The pump draws its oil from a welded tank through one hose, and this is the threaded connection in the tank's wall. Datum: the outer face of that wall, on the connection's axis. The wall is 3 mm mild steel. The hose tail has an M42×1.5 thread 16 mm long and a 50 mm hexagon 10 mm thick that seals on a flat face. A frame plate stands 23 mm outside the wall, with a 70 mm hole for the hose, and the hexagon has to stay on the tank's side of it. Flow is 69 l/min under slight suction, so a leak would draw in air. The hose weighs on the joint and shakes with the machine. One per machine, 200 a year.

A 3 mm wall can't hold an M42 thread, so I weld in a plain ring turned from S235, the same kind of steel as the wall.

It is 20 mm long, so the tail's 16 mm thread is engaged over its full length and doesn't bottom. The outside diameter is 60 mm. That leaves 9 mm of metal round the thread, and the face carries the whole 50 mm hexagon, which measures 57.7 mm over its corners.

The ring goes through the wall and stands 5 mm proud outside, with 12 mm inside. The proud rim gives the weld a corner to sit in and keeps the sealing face away from it. With the hexagon on, the stack reaches 15 mm from the wall and leaves 8 mm to the frame plate.

The model, in CadQuery:

```python
"""Suction stub. Z points out of the tank; z = 0 is the ring's inner end, and the wall's outer face, the datum, lies at z = 15."""

import cadquery as cq

SUCTION_D = 60
SUCTION_THREAD = 42
SUCTION_L = 20


result = (
    cq.Workplane("XY")
    .circle(SUCTION_D / 2)
    .circle(SUCTION_THREAD / 2)
    .extrude(SUCTION_L)
)
```
